This base plate carries a toy open-wheel racer, 20,000 a year, used dry outdoors; from its top above the rear axle (x forward, y left), a motor stands at the origin with a 6 mm boss and M2 screws at x ±8.5. Pieces 2.5 mm thick plug in: lengthwise, axle hangers 13 long (x 0 and 120, y ±32.75), gear forks 10 (x 0, y −6.9 and 8.9), wing posts 8 (x −7, y ±20.5) and a fin 5.5 (x 33.1, y 0); crosswise, all 8, a hoop (x 28, y ±12), seat back (x 59) and dashboard (x 105); and two sides toed in 8.5°, 8 long (x 48, y ±18.3; x 118, y ±7.8). Wheels 35 across start at y ±38.5, a pinion turns 3 mm below the top, each front hanger pushes up 12.3 N, and the front should resemble suspension arms.

One flat piece that locates everything suits laser cutting: all the holes come from one program, so motor and gear forks can't drift apart. Plywood 2.5 mm thick stays 0.5 mm clear of the pinion.

Slots are 0.1 mm smaller than their tabs both ways and grip without glue. The motor's hole is 6.1 mm, which centres the boss, while the screws get 2.4 mm.

The plate is 75 mm wide at the axles, 1 mm clear of each wheel. It widens to 85 mm just ahead of the rear wheels, then narrows to follow the sides. The hanger slots are closed all round, with about 2 mm of wood behind them.

Two windows in each front arm make it look like suspension. At their inner ends 12.3 N acts on a lever of 16.25 mm, and 11.3 mm of wood remains. With only a 1.7 mm core running along the arm, that gives 37 MPa, against around 60 for basswood.

The part in FreeCAD (millimetres):

```python
"""Deck, with z from its underside; its top, which the motor stands on, lies at z = PLY."""

import FreeCAD as App
import Part
from FreeCAD import Vector
from math import radians, sin, tan

PLY = 2.5  # basswood three-ply, as gauged for each batch (2.3 to 2.7): the width of the slots follows it, their length and the holes don't
GRIP = 0.1  # a slot is this much under its tab, both ways
SLOT = PLY - GRIP
PLAY = 0.5  # between pieces that only cross or pass each other
TAB = 8
SHORT_TAB = 5.5
WHEELBASE = 120
WHEEL_Y = 38.5
WHEEL_BOSS_OUT = 4  # the boss reaches in to the hanger, which takes a side knock on the wheel
HANGER_W = 13
HANGER_GAP = 0.5  # to the wheel's boss
HANGER_Y = WHEEL_Y - WHEEL_BOSS_OUT - HANGER_GAP - PLY / 2
HANGER_WEB = 2  # of deck behind the mortise, which takes a knock on the wheel from ahead
DECK_TAIL = -15
DECK_HALF_W = 37.5
DECK_NOSE = 131.5
POD_HALF_W = 42.5
EAR_REAR = -HANGER_W / 2 - HANGER_WEB
ARM_REAR = WHEELBASE + EAR_REAR
ARM_WINDOW_END = 26.5
DECK_EDGE = [(DECK_TAIL, 23.5, 2), (EAR_REAR, 28.5, 2), (EAR_REAR, DECK_HALF_W, 1), (17, DECK_HALF_W, 2), (19.5, POD_HALF_W, 2), (28.5, POD_HALF_W, 4), (43, 24, 3), (107.5, 15, 1),
             (ARM_REAR, 25, 3), (ARM_REAR, DECK_HALF_W, 1), (129, DECK_HALF_W, 3), (DECK_NOSE, 8, 2)]
ARM_WINDOWS = [[(111, 16.5), (118.5, 15.5), (119, ARM_WINDOW_END), (115, ARM_WINDOW_END)],
               [(122, 15), (126, 14.5), (125.5, ARM_WINDOW_END), (122, ARM_WINDOW_END)]]
ARM_WINDOW_R = 0.5
HOOP_X = 28
HOOP_FRONT = HOOP_X + PLY / 2
HOOP_TAB_Y = 12
TOE = 8.5
SKEW = PLY / 2 * sin(radians(TOE))  # a side's faces lie this far before and behind its middle
SIDE_X = HOOP_FRONT + PLAY + SKEW  # rear end of a side's middle plane
SIDE_Y = 21
SIDE_TABS_X = (48, 118)
BACK_X = 59
DASH_X = 105
POST_Y = 20.5
POST_TAB_X = -7
FIN_LEG_X = 37  # front of the leg that passes the engine cover
FIN_TAB_X = (HOOP_FRONT + FIN_LEG_X) / 2
MOTOR_BOSS = (6, 1.2)  # diameter, height
MOTOR_SCREW_X = 8.5
MOTOR_HOLE = MOTOR_BOSS[0] + 0.1  # centres the motor by its boss
SCREW_HOLE = 2.4
CROWN_HUB_Y = (-5.5, 7.5)  # its ends; unequal, so that the axle goes in one way round only
END_PLAY = 0.3  # of the crown gear's hub between the two gear forks, and so of the rear axle
FORK_Y = [y + side * (END_PLAY + PLY) / 2 for y, side in zip(CROWN_HUB_Y, (-1, 1))]
FORK_TAB = (10, PLY - 0.2)  # length, height: it stays short of the motor's face


def outline(corners):
    """A face through (x, y, radius) corners."""
    points = [Vector(x, y, 0) for x, y, radius in corners]
    arcs = []
    for i, corner in enumerate(points):
        radius = corners[i][2]
        back = (points[i - 1] - corner).normalize()
        ahead = (points[(i + 1) % len(points)] - corner).normalize()
        half_angle = back.getAngle(ahead) / 2
        reach = radius / tan(half_angle)
        middle = (back + ahead).normalize() * (radius / sin(half_angle) - radius)
        arcs.append((corner + back * reach, corner + middle, corner + ahead * reach))
    edges = []
    for arc, following in zip(arcs, arcs[1:] + arcs[:1]):
        edges.append(Part.Arc(*arc).toShape())
        edges.append(Part.LineSegment(arc[2], following[0]).toShape())
    return Part.Face(Part.Wire(edges))


def left_and_right(half):
    """The whole outline of a level piece from its left half."""
    return half + [(x, -y, *r) for x, y, *r in half[::-1] if y]


def side_y(x):
    return SIDE_Y - (x - SIDE_X) * tan(radians(TOE))


def mortise(x, y, length, width, angle=0):
    """A cutter through the deck, centred on (x, y)."""
    box = Part.makeBox(length, width, PLY, Vector(x - length / 2, y - width / 2, 0))
    box.rotate(Vector(x, y, 0), Vector(0, 0, 1), angle)
    return box


cutters = []
for window in ARM_WINDOWS:
    for side in (1, -1):
        face = outline([(x, side * y, ARM_WINDOW_R) for x, y in window])
        cutters.append(face.extrude(Vector(0, 0, PLY)))
for x in (0, WHEELBASE):
    for y in (HANGER_Y, -HANGER_Y):
        cutters.append(mortise(x, y, HANGER_W - GRIP, SLOT))
for y in FORK_Y:
    cutters.append(mortise(0, y, FORK_TAB[0] - GRIP, SLOT))
for side in (1, -1):
    for x in SIDE_TABS_X:
        cutters.append(mortise(x, side * side_y(x), TAB - GRIP, SLOT, -side * TOE))
for y in (POST_Y, -POST_Y):
    cutters.append(mortise(POST_TAB_X, y, TAB - GRIP, SLOT))
for x, y in ((HOOP_X, HOOP_TAB_Y), (HOOP_X, -HOOP_TAB_Y), (BACK_X, 0), (DASH_X, 0)):
    cutters.append(mortise(x, y, SLOT, TAB - GRIP))
cutters.append(mortise(FIN_TAB_X, 0, SHORT_TAB - GRIP, SLOT))
cutters.append(Part.makeCylinder(MOTOR_HOLE / 2, PLY))
for x in (-MOTOR_SCREW_X, MOTOR_SCREW_X):
    cutters.append(Part.makeCylinder(SCREW_HOLE / 2, PLY, Vector(x, 0, 0)))

deck = outline(left_and_right(DECK_EDGE)).extrude(Vector(0, 0, PLY))
deck = deck.cut(cutters)

result = deck
Part.show(result)
```
